We need the door that closes the battery bay in the underside of a robot vacuum cleaner, 100,000 a year.

It lies flush in a chassis recess 60.5 x 82 mm and 2 mm deep. Datum is one corner of the recess, x along the short side.
- Bay opening: x 4.75 to 48.65, y 5.75 to 77.25.
- The edge x = 0 has two undercut slots, 11 wide and 3.6 deep, centred at y 29.25 and 59.25. Each starts 1.6 below the outer face and is at least 3.8 high.
- Two chassis bosses with 2.3 mm pilot holes stand at x 53.25, y 7.25 and 74.75, in round wells 9 across and 4.1 deep.
- A neighbour's finger recess takes the datum corner: 10.25 in x, 4.05 in y.

The pack weighs 0.2 kg and bears on the door through a foam pad. Allow 20 N in a knock. Owners open it with a screwdriver, rarely.

The door must lie flush, hold 20 N and come off with few screws. I mould it in ABS as a flat plate, 60 x 81.5 x 2 mm, which leaves 0.25 mm all round. With 20 N in the middle of the 60 mm span, the moment is 300 N·mm. Over the plate's 54 mm³ section modulus that is about 6 MPa, so it needs no ribs.

Two tabs, 10 wide and 1.6 thick, reach 2.2 mm into the chassis slots and hold one edge. The other edge takes two 2.9 mm tapping screws. A pan head is 2.4 mm high, more than the plate's thickness, so each screw sits in a cup that reaches down into the well. Its seat is 2.5 mm below the face and 1.6 mm thick, and the head stays just under flush.

The corner is cut back 0.2 mm clear of the finger recess. Tabs and cups all stand on the inner side, so two plates and an edge gate make the door without slides.

CAD program (FreeCAD, mm):

```python
"""Battery door, in the robot's coordinates: the brief's datum is at x = -63.25, y = 12.75, and the outer face is up, at z = 70."""

import math

import FreeCAD as App
import Part
from FreeCAD import Vector

WALL = 2.4  # of the chassis
THIN = 1.6  # under the screw heads
DRAFT = 0.6
CLEAR = 3.2
UNDER = 70  # the flat of the underside
FLOOR = UNDER - WALL
DOOR, DOOR_T = (-63, 13, -3, 94.5), 2
DOOR_SCREWS = [(-10, 87.5), (-10, 20)]
DOOR_SEAT = 67.5
DOOR_TABS = (42, 72)
CATCH_X = 62
FINGER_Y = 16.8


def block(x0, y0, x1, y1, z0, z1):
    return Part.makeBox(x1 - x0, y1 - y0, z1 - z0, Vector(x0, y0, z0))


def discs(radius, centres, z0, z1, angle=DRAFT):
    """Discs extruded from z0, where they have their size, and narrowing toward z1 by the draft."""
    height = abs(z1 - z0)
    way = Vector(0, 0, 1 if z1 > z0 else -1)
    end = radius - height * math.tan(math.radians(angle))
    return [Part.makeCone(radius, end, height, Vector(x, y, z0), way) for x, y in centres]


def holes(points, diameter, z0, z1):
    return [Part.makeCylinder(diameter / 2, z0 - z1, Vector(x, y, z1)) for x, y in points]


door = block(*DOOR, UNDER - DOOR_T, UNDER)
corners = [e for e in door.Edges if e.BoundBox.ZLength > DOOR_T / 2]
door = door.makeFillet(2, corners)
door = door.cut(block(-CATCH_X - 10, 0, -CATCH_X + 9.2, FINGER_Y + 0.2, UNDER - DOOR_T, UNDER))

pads = discs(4.3, DOOR_SCREWS, UNDER - DOOR_T, DOOR_SEAT - THIN)
tabs = [block(DOOR[0] - 2.5, y - 5, DOOR[0] + 2.5, y + 5, FLOOR - 1, UNDER - DOOR_T + 0.2) for y in DOOR_TABS]
door = door.multiFuse(pads + tabs).removeSplitter()

for tool in discs(3, DOOR_SCREWS, UNDER + 1, DOOR_SEAT) + holes(DOOR_SCREWS, CLEAR, UNDER, FLOOR - 3):
    door = door.cut(tool)

result = door.removeSplitter()
Part.show(result)
```
